This fitting joins a soft silicone suction cup to a gripper's stem, holds a gauze disc of 5 x 0.5 mm against chips, and must keep the cup on when a part sticks to it; the cup pulls with 18 N along and 8.5 N across, or 22 N from a stuck part, yet has to come off by hand. The stem's end face is the datum: it has a G1/8 thread usable to 8.5 mm and a recess 12.2 mm wide and 0.8 mm deep for a 9.5 x 1 mm O-ring. The cup's top is 15.5 mm round, and from it inward the cup has a mouth of 8.7 mm that tapers to a 6.8 mm hole, ending at 4.5 mm, then a room 9 mm wide that widens from about 5.5 mm; a polyamide band of 13.6 mm bore sits round the cup's neck, from 2 to 4.2 mm below its top; 3,000 fittings a year, tightened to 1.5 N m.

The cup is held by stretch and by a step. A 7.1 mm neck stretches the 6.8 mm hole enough to seal, and an 8.7 mm barb behind it catches 0.8 mm a side. The cup's band keeps the rubber from stretching off the barb, so the cup must not be used without it. The neck is 4.7 mm long, 0.2 mm more than the cup needs, so the rubber clears the barb and drops behind it. The barb tapers to 6.4 mm to lead the cup on.

I turn it from 6061-T6 in two chuckings and mill two flats, 13 mm apart, on the 15 mm collar.

The 6.4 mm stud starts with a plain land, 9.73 mm round and 0.6 mm high, that keeps the O-ring on centre. The collar closes the stem's recess and squeezes the ring 20 %.

The gauze snaps past a 4.6 mm lip into a 5.1 mm groove at the cup end, ahead of the 4 mm bore.

The part in build123d (millimetres):

```python
"""Cup fitting."""

from build123d import *

G18_D = 9.728
THREAD_EDGE = 0.6
COLLAR_D, COLLAR_H, COLLAR_EDGE, COLLAR_FLATS = 15, 5.5, 0.4, 13
NIPPLE_L, NIPPLE_RELIEF_D, NIPPLE_THREAD_Z = 6.4, 8.4, 1.7  # G1/8 stud
RING_SEAT_H = 0.6  # a plain land that holds the O-ring on centre
NECK_D, NECK_L = 7.1, 4.7  # longer than the cup's hole, so that the rubber clears the barb and drops behind it
BARB_D, BARB_L, BARB_TIP_D, BARB_LEAD = 8.7, 1.8, 6.4, 1.6
FITTING_BORE_D, MESH_LIP_D, MESH_LEAD = 4, 4.6, 0.3
MESH_SEAT_D, MESH_SEAT_W, MESH_SEAT_DEPTH = 5.1, 0.7, 1.4  # the groove behind the lip


def half_section(outline):
    """The sketch that a round piece is revolved from: corners (diameter, z), or (diameter, z, radius) where rounded."""
    with BuildSketch(Plane.XZ) as section:
        corners = [(p[0] / 2, p[1]) for p in outline]
        area = sum(a[0] * b[1] - b[0] * a[1] for a, b in zip(corners, corners[1:] + corners[:1]))
        Polygon(*(corners if area > 0 else corners[::-1]), align=None)
        for d, z, radius in (p for p in outline if len(p) == 3):
            fillet(section.vertices().sort_by_distance((d / 2, z, 0))[0], radius)
    return section.sketch


barb, end = -COLLAR_H - NECK_L, -COLLAR_H - NECK_L - BARB_L
seat = end + MESH_SEAT_DEPTH
section = half_section([
    (FITTING_BORE_D, NIPPLE_L), (G18_D - 2 * THREAD_EDGE, NIPPLE_L), (G18_D, NIPPLE_L - THREAD_EDGE), (G18_D, NIPPLE_THREAD_Z),
    (NIPPLE_RELIEF_D, NIPPLE_THREAD_Z), (NIPPLE_RELIEF_D, RING_SEAT_H), (G18_D, RING_SEAT_H), (G18_D, 0), (COLLAR_D - 2 * COLLAR_EDGE, 0), (COLLAR_D, -COLLAR_EDGE),
    (COLLAR_D, COLLAR_EDGE - COLLAR_H), (COLLAR_D - 2 * COLLAR_EDGE, -COLLAR_H), (NECK_D, -COLLAR_H), (NECK_D, barb),
    (BARB_D, barb), (BARB_D, end + BARB_LEAD), (BARB_TIP_D, end), (MESH_LIP_D + 2 * MESH_LEAD, end), (MESH_LIP_D, end + MESH_LEAD),
    (MESH_LIP_D, seat - MESH_SEAT_W), (MESH_SEAT_D, seat - MESH_SEAT_W), (MESH_SEAT_D, seat), (FITTING_BORE_D, seat)])
with BuildPart() as fitting:
    revolve(section)
    Box(COLLAR_FLATS, 2 * COLLAR_D, 4 * COLLAR_D, mode=Mode.INTERSECT)  # spanner flats

result = fitting.part
```
